After a generator's stator is wound, something has to close each slot and keep the wires out of the air gap, where magnets pass 0.8 mm away. The slot's mouth is 2 mm wide between two tooth tips; just behind them the paper liner's legs stand 2.83 mm apart, and the liner runs straight for 24 mm, 2 mm past the core at each end. The piece is pushed in endwise over the wires, sees up to 155 °C and a varnish bath, should take little depth from the copper, and is needed 360,000 times a year.

A steel strip would bridge the tooth tips magnetically, and any metal could short a scratched wire. Pultruded glass fibre does neither, bears the heat, and is stiff enough lengthwise to be pushed in over the wires. It comes as strip of the finished section, so the only work is sawing to length, which suits 360,000 plain pieces.

The section is 2.8 x 1 mm. The width slides between the liner's legs with 0.03 mm to spare and overlaps each tooth tip by 0.4 mm, so the wedge cannot come out through the 2 mm mouth. A thickness of 1 mm leaves the rest of the slot to the wire. At 24 mm long it ends flush with the liner, so no wire is bare to the steel at the core's ends. The varnish then bonds it in place.

The part in CadQuery (millimetres):

```python
"""Slot wedge."""

import cadquery as cq

STACK = 20
OVERHANG = 2
WEDGE_W, WEDGE_T = 2.8, 1  # the wedge is driven in between the liner's legs

wedge = cq.Workplane("XY").box(
    WEDGE_T, WEDGE_W, STACK + 2 * OVERHANG, centered=(True, True, False)
)

result = wedge
```
